A painting robot's turret turns on an iron pedestal and must be caught at 161° either way. A fixed stop at the pedestal's rear ends the travel. Heights count from the pedestal's top face, radii from the turning axis.

- A pin on the turret runs at radius 194 mm. On each side it carries a round crush cup, 25 mm across and centred 15 mm up, whose flat end lies 53 mm from the pin's radial line.
- A cup must meet the stop squarely when the pin is 19° from the stop's centreline.
- Blow: up to 90 kN, from either side.
- The turret's underside passes 28 mm up.
- A recess in the pedestal reaches out to radius 183 mm, and raised iron stands 90 mm to each side of the centreline. The iron between may be cut 20 mm deep and tapped.
- A 4 mm gauge pin must find the centreline from behind, 13 mm up.
- 400 a year.

The blow is sideways and 15 mm up, so screws alone would have to hold it by friction. I give the stop a foot, 100 by 30 mm and 16 mm deep, that sits in a pocket in the iron. The foot's end bears 90 kN over a projected 480 mm², or 190 MPa, which grey iron takes in compression. Two M10 screws with sunk heads only keep the foot from tipping.

The lug's flanks lean 19° from its centreline, so that each cup lands flat. It widens from about 17 mm at radius 188 to 38 mm at radius 218, which covers the cup's full width. At its root the bending stress is 90,000 × 15 / 3,150 = 430 MPa. That rules out mild steel; tempered 42CrMo4 has room to spare. At 26 mm high the lug clears the turret by 2 mm, and only the top 1.5 mm of the cup passes over it.

It is milled from flat bar in two set-ups. A reamed 4 mm hole in the rear face takes the gauge.

The model, in CadQuery:

```python
"""J1 stop. Its foot is let into the pedestal, so that the blow goes into the iron and not into the screws."""

import math
import cadquery as cq

CLEARANCE = {10: 11}
COUNTERBORE = {10: 17}
DRILL_POINT = 140

TRAVEL = {"J1": 160}
REDUCER_PLAY = 0.08
MAIN_STOP = {"flats": 20, "cup": (25, 18, 43)}
OVERRUN = 1


def lug_half(joint, stop, out):
    """Half the width of a stop lug, so far out from its joint's axis; its faces meet the cups flat."""
    angle = math.radians(180 - TRAVEL[joint] - OVERRUN)
    return (out * math.sin(angle) - stop["flats"] / 2 - stop["cup"][2]) / math.cos(angle)


STOP_SPAN, STOP_SUNK, STOP_HEIGHT = (188, 218), 16, 26
STOP_WIDTH, STOP_CORNER, LUG_CORNER = 100, 11, 3
STOP_SCREWS = [(0, 35), (0, -35)]
inner, outer = [lug_half("J1", MAIN_STOP, out) for out in STOP_SPAN]
STOP_LUG = [(-STOP_SPAN[0], inner), (-STOP_SPAN[1], outer), (-STOP_SPAN[1], -outer), (-STOP_SPAN[0], -inner)]

foot = (
    cq.Workplane("XY", origin=(-sum(STOP_SPAN) / 2, 0, 0))
    .rect(STOP_SPAN[1] - STOP_SPAN[0] - 2 * REDUCER_PLAY, STOP_WIDTH - 2 * REDUCER_PLAY)
    .extrude(-STOP_SUNK)
    .edges("|Z")
    .fillet(STOP_CORNER - REDUCER_PLAY)
    .pushPoints(STOP_SCREWS)
    .cboreHole(CLEARANCE[10], COUNTERBORE[10], 10)
)

lug = (
    cq.Workplane("XY")
    .polyline(STOP_LUG)
    .close()
    .offset2D(-REDUCER_PLAY)
    .extrude(STOP_HEIGHT)
    .edges("|Z")
    .fillet(LUG_CORNER)
)

# One on each side of a joint; a two-pin mastering gauge enters both only at the axis's zero
gauge_d, gauge_depth = 4, 5
gauge_tip = gauge_depth + gauge_d / 2 / math.tan(math.radians(DRILL_POINT / 2))
gauge_hole = (
    cq.Workplane("XY", origin=(-STOP_SPAN[1], 0, STOP_HEIGHT / 2))
    .polyline([(-0.5, 0), (-0.5, gauge_d / 2), (gauge_depth, gauge_d / 2), (gauge_tip, 0)])
    .close()
    .revolve(360, (0, 0, 0), (1, 0, 0))
)

result = foot.union(lug).cut(gauge_hole)
```
